This compound gear sits in the middle of a micro servo's train and slows the drive by 35:9 twice, once at its wheel and once at its pinion. Heights are in millimetres from its underside.

- It turns on a fixed steel pin, 0.8 mm across, at up to 3,260 rpm, greased.
- Driving pinion: 9 teeth, module 0.2, profile shift +0.45, axis 4.42 mm away, reaching height 0.95.
- Driven wheel: 35 teeth, module 0.2, profile shift −0.45, on that same axis, from height 1.0 to 2.4.
- Another wheel lies 0.3 below; the next gear on the pin starts at height 2.7.
- Torque at stall: 2.1 mN m. The case that spaces the axes is nylon and swells in damp air.
- The moulder fills easy-flowing plastics from 0.3 mm of wall, stiffer-flowing ones from 0.4 mm. 300,000 a year.

The hub decides the material. Nine teeth of module 0.2 have a root circle of 1.46 mm, and a 0.83 mm bore leaves 0.315 mm of wall. Acetal would not fill that on these presses; PA6 does, and it swells along with the case. The load allows it: 2.1 mN m at the pinion's 0.9 mm radius is 2.3 N, the larger of its two tooth forces.

The wheel is 0.7 mm thick, which leaves 0.3 mm to the driven wheel passing over it. The pinion runs up to 2.65 mm, so the gear has 0.05 mm of end play under the next one. Its shift of +0.45 thickens the small teeth, and the wheel's −0.45 keeps the centre distance.

The pinion's upper end is chamfered, above the mating face, to ease it into mesh. Three gates are sunk 0.2 mm into the underside, so that no stub touches the wheel below.

The model, in CadQuery:

```python
"""Second gear."""

from math import acos, cos, degrees, pi, radians, sin, tan
import cadquery as cq

small_lead_in = 0.1
pressure_angle, pinion_root, wheel_root = 20, 0.2, 0.5
fine_pinion, fine_wheel = (0.2, 9, 0.45, 0.95, 1.3, 0), (0.2, 35, -0.45, 1.15, 1.2, 0.015)
wheel2 = fine_wheel
pinion2 = fine_pinion
gate_count, gate_share, gate_dimple_d, gate_dimple_depth = 3, 0.55, 1.0, 0.2  # on the motor's pinion and the compound gears, a ring of pin gates at this share of the tip radius, sunk under the face
well_z = 5.0
thrust_pad = 0.15
end_play = 0.05
wheel_gap = 0.3
face1 = 0.7
face2 = 0.7
face3 = 1.4
gear1_z = well_z + thrust_pad + end_play
gear2_z = gear1_z + face1 + wheel_gap
gear3_z = gear2_z + face2 + wheel_gap
gear4_z = gear3_z + face3 + wheel_gap
pin_d = 0.8
fast_play = 0.03


def polar(r, angle):
    return r * cos(radians(angle)), r * sin(radians(angle))


def tip_radius(teeth):
    module, count, shift, addendum, *_ = teeth
    return module * (count / 2 + shift + addendum)


def gear_outline(teeth):
    """Involute teeth with round roots, the first tooth on +x."""
    module, count, shift, _, dedendum, thinning = teeth
    alpha = radians(pressure_angle)
    pitch_r = module * count / 2
    base_r, root_r, tip_r = pitch_r * cos(alpha), pitch_r - module * (dedendum - shift), tip_radius(teeth)
    foot_r = root_r + module * (pinion_root if shift > 0 else wheel_root)
    start_r = max(base_r, foot_r)

    def half(r):
        slope = acos(min(base_r / r, 1))
        thickness = module * (pi / 2 + 2 * shift * tan(alpha)) - thinning
        return degrees(thickness / (2 * pitch_r) + tan(alpha) - alpha - tan(slope) + slope)

    flank = [start_r + (tip_r - start_r) * (k / 4) ** 1.5 for k in range(5)]
    pitch = 360 / count
    outline = cq.Workplane("XY").moveTo(*polar(foot_r, -half(foot_r)))
    for k in range(count):
        middle = k * 360 / count
        rising = [polar(r, middle - half(r)) for r in flank]
        falling = [polar(r, middle + half(r)) for r in reversed(flank)]
        if start_r > foot_r:
            outline = outline.lineTo(*rising[0])
        outline = (
            outline.threePointArc(rising[1], rising[2])
            .threePointArc(rising[3], rising[4])
            .threePointArc(polar(tip_r, middle), falling[0])
            .threePointArc(falling[1], falling[2])
            .threePointArc(falling[3], falling[4])
        )
        if start_r > foot_r:
            outline = outline.lineTo(*polar(foot_r, middle + half(foot_r)))
        outline = outline.threePointArc(polar(root_r, middle + pitch / 2), polar(foot_r, middle + pitch - half(foot_r)))
    return outline.close()


def bore(d, z_mouth, z_end, mouth=small_lead_in):
    """The room of a round hole along z, with a lead-in at its mouth."""
    way = 1 if z_end > z_mouth else -1
    return (
        cq.Workplane("XZ")
        .polyline([(0, z_mouth), (d / 2 + mouth, z_mouth), (d / 2, z_mouth + way * mouth), (d / 2, z_end), (0, z_end)])
        .close()
        .revolve(360, (0, 0, 0), (0, 1, 0))
    )


def toothed(teeth, height):
    """A pinion's teeth from z = 0 up, their upper ends chamfered to lead into mesh."""
    tip_r, size = tip_radius(teeth), teeth[0]
    chamfer = (
        cq.Workplane("XZ")
        .polyline([(tip_r - 2 * size, height + size), (tip_r + size, height - 2 * size), (tip_r + size, height + size)])
        .close()
        .revolve(360, (0, 0, 0), (0, 1, 0))
    )
    return gear_outline(teeth).extrude(height).cut(chamfer)


def gate_places(teeth):
    return [polar(gate_share * tip_radius(teeth), (k + 0.5) * 360 / gate_count) for k in range(gate_count)]


def gate_dimples(teeth):
    """The room of the dimples in a gear's face at z = 0, which keep the gates' stubs from the wheel beside it."""
    dimple = cq.Solid.makeCone(gate_dimple_d / 2, gate_dimple_d / 2 - small_lead_in, gate_dimple_depth)
    return cq.Workplane("XY").pushPoints(gate_places(teeth)).eachpoint(lambda place: dimple.moved(place))


wheel = wheel2
face = face2
pinion = pinion2
height = gear4_z - end_play - gear2_z
play = fast_play

result = (
    toothed(pinion, height)
    .union(gear_outline(wheel).extrude(face))
    .cut(gate_dimples(wheel))
    .cut(bore(pin_d + play, 0, height))
)
```
